One side of a closed press frame, this part takes 100 N of tension, half the sealing force, and carries electronics on its inner face. With y back from the frame's front plane and z up from the bench, it joins a base by M3 screws at y 25, 125 and 225, z 35; a deck at y 20, 105 and 190, z 82; and a bridge at z 302 by M3 screws at y 17.5 and 27.5 and 3 mm dowels at y 8.5 and 36.5. It also holds a 3 mm baffle by 12 mm tabs at y −33.5, z 174 and 206, shuts the side of a drawer opening forward to y −50, takes a front housing's 4.2 mm screw at y 0, z 332, 29.5 mm inboard, and carries a power supply (M3, y 129 and 203, z 178 and 240), a controller (M3 standoffs, y 114, 174 and 234, z 262 and 334), two earth studs and the wiring; 1,500 a year.

The force is small and the number of fixings is large, so this is one flat sheet with many holes: 1.5 mm DC01, laser cut, bent once and powder coated. Even if the two dowels carried all the tension, the bearing stress would be 100 / (2 × 3 × 1.5) = 11 MPa.

The dowel holes are 3.1 mm and set the bridge's height. They are plugged for coating, since 0.06 mm of powder on the wall would close them to 2.98 mm, too small for the 3 mm dowels. The screw holes beside them are 3.4 mm and only clamp. A nose runs forward from the web to line the drawer opening, and its upper part holds the two slots for the baffle's tabs. These are 3.3 mm wide, so the baffle is held without screws.

At the top, a flange 20 mm wide turns 37 mm inward to reach the housing's screw. The standoffs press into 4.2 mm holes. These and the earth studs' 4 mm holes are plugged for coating too, and a land 12 mm across round each stud is masked on the inner face, so that the earth joints bear on bare steel. Groups of small square slots take cable ties, so the wiring needs no separate clips here.

The part in build123d (millimetres):

```python
"""Right cheek."""

from build123d import *

FLOOR = 24
BEZEL_SCREWS = [(s * x, z) for x, z in ((70, 37), (50, 332)) for s in (1, -1)]
MOUTH_TOP = 164
PLATE_T = 3
CHEEK_T = 1.5
INSIDE = 79.5
CHEEK_END, CHEEK_TOP = 243, 342
BASE_SCREWS = [(y, 35) for y in (25, 125, 225)]
DECK_SCREWS = [(y, 82) for y in (20, 105, 190)]
DOOR = (80, 64)
DOOR_Y = 48
DOOR_Z = 146
DOOR_SLIDE = 5
TONGUE_Y = 124
TONGUE_W = 10
TONGUE_SLOT, TONGUE_SLOT_Y = (DOOR_SLIDE + 3.5, TONGUE_W + 2), TONGUE_Y + DOOR_SLIDE / 2
BAFFLE_Y, BAFFLE_Z, BAFFLE_T, BAFFLE_TABS, BAFFLE_TAB = -33.5, (157, 222), 3, (174, 206), 12
STROKE = 134
TRAY_Z = 105
TRAY_UNDER = TRAY_Z - PLATE_T
NEST_Y = -117.5
PRESS_Y = NEST_Y + STROKE
GUIDE_H = 10
DECK_Z = TRAY_UNDER - GUIDE_H
BRIDGE_Z = 298
BRIDGE_T = 8
BRIDGE_SCREWS = (1, 11)
DOWELS = (-8, 20)
CONTROLLER_Y = 174
CONTROLLER_Z = 298
CONTROLLER_HOLES = [(x, y) for x in (60, 0, -60) for y in (36, -36)]
SUPPLY_Y, SUPPLY_Z = 166, 209
SUPPLY_HOLES = [(x, y) for x in (37, -37) for y in (31, -31)]
CHEEK_STUDS = [(INSIDE, 208, 128), (INSIDE, 165, 145)]
TIES = {"panel 1": (20, 236), "panel 2": (75, 236), "probe": (92, 268), "forks": (80, 298), "motor": (80, 326), "key 1": (120, 148), "key 2": (106, 200), "drawer 1": (120, 58), "drawer 2": (232, 85), "drawer 3": (232, 160)}
CHEEK_TIES = {1: list(TIES.values()), -1: [(150, 200), (140, 166)]}
RIGHT = (1, 0, 0)
LEFT = (-1, 0, 0)
BACK = (0, 1, 0)
FRONT = (0, -1, 0)
UP = (0, 0, 1)
BELOW = (Align.CENTER, Align.CENTER, Align.MAX)


def on(point, axis=UP, x=None):
    return Plane(point, x or (BACK if axis[0] else RIGHT), axis).location


def holes(points, axis, d, depth):
    """Holes into a face that looks along axis."""
    with Locations(*[on(p, axis) for p in points]):
        Cylinder(d / 2, depth, align=BELOW, mode=Mode.SUBTRACT)


def flange(corner, out, up, width, height, t, r=None):
    """A square bend and its leg; corner is the middle of the outside corner line."""
    r = r or t
    with BuildPart() as leg:
        with BuildSketch(Plane(corner, out, Vector(out).cross(Vector(up)))):
            with Locations((-r - t, r + t)):
                Circle(r + t)
                Circle(r, mode=Mode.SUBTRACT)
                Rectangle(r + t, r + t, align=(Align.MIN, Align.MAX), mode=Mode.INTERSECT)
            with Locations((0, r + t)):
                Rectangle(t, height - r - t, align=(Align.MAX, Align.MIN))
        extrude(amount=width / 2, both=True)
    return leg.part


def cheek(s, rear):
    """A side of the press frame, whose nose lines the drawer's mouth."""
    t, out = CHEEK_T, (s, 0, 0)
    nose = [(2 * t, BAFFLE_Z[1]), (BAFFLE_Y - 7, BAFFLE_Z[1]), (BAFFLE_Y - 7, MOUTH_TOP + 4), (-50, MOUTH_TOP + 4), (-50, DECK_Z - 3), (2 * t, DECK_Z - 3)]
    with BuildPart() as side:
        with BuildSketch(Plane.YZ.offset(s * (INSIDE + t / 2))) as web:
            Polygon((2 * t, FLOOR + 4), (CHEEK_END, FLOOR + 4), *rear, (2 * t, CHEEK_TOP), *nose, align=None)
            fillet([v for v in web.vertices() if v.Y < CHEEK_TOP or v.X > 2 * t], 3)
            with Locations(*CHEEK_TIES[s]):
                with GridLocations(8, 8, 2, 2):
                    Rectangle(4.5, 4.5, mode=Mode.SUBTRACT)
            with Locations(*[(BAFFLE_Y, z) for z in BAFFLE_TABS]):
                Rectangle(BAFFLE_T + 0.3, BAFFLE_TAB + 0.4, mode=Mode.SUBTRACT)
            if s < 0:
                with Locations((DOOR_Y + 3, DOOR_Z)):
                    RectangleRounded(DOOR[0] + 20, DOOR[1] + 4, 4, mode=Mode.SUBTRACT)
                with Locations((TONGUE_SLOT_Y, DOOR_Z)):
                    Rectangle(*TONGUE_SLOT, mode=Mode.SUBTRACT)
        extrude(amount=t / 2, both=True)
        x = s * (INSIDE + t)
        add(flange((x, 0, CHEEK_TOP - 10), FRONT, (-s, 0, 0), 20, 37, t))
        holes([(s * BEZEL_SCREWS[2][0], 0, BEZEL_SCREWS[2][1])], FRONT, 4.6, t)
        holes([(x, y, z) for y, z in BASE_SCREWS + DECK_SCREWS], out, 3.4, t)
        holes([(x, PRESS_Y + y, BRIDGE_Z + BRIDGE_T / 2) for y in BRIDGE_SCREWS], out, 3.4, t)
        holes([(x, PRESS_Y + y, BRIDGE_Z + BRIDGE_T / 2) for y in DOWELS], out, 3.1, t)
    return side.part


with BuildPart() as side:
    add(cheek(1, [(CHEEK_END, CHEEK_TOP)]))
    holes([(INSIDE + CHEEK_T, SUPPLY_Y + y, SUPPLY_Z + z) for y, z in SUPPLY_HOLES], RIGHT, 3.4, CHEEK_T)
    holes([(INSIDE + CHEEK_T, CONTROLLER_Y + y, CONTROLLER_Z + z) for y, z in CONTROLLER_HOLES], RIGHT, 4.2, CHEEK_T)
    holes(CHEEK_STUDS, LEFT, 4, CHEEK_T)

result = side.part
```
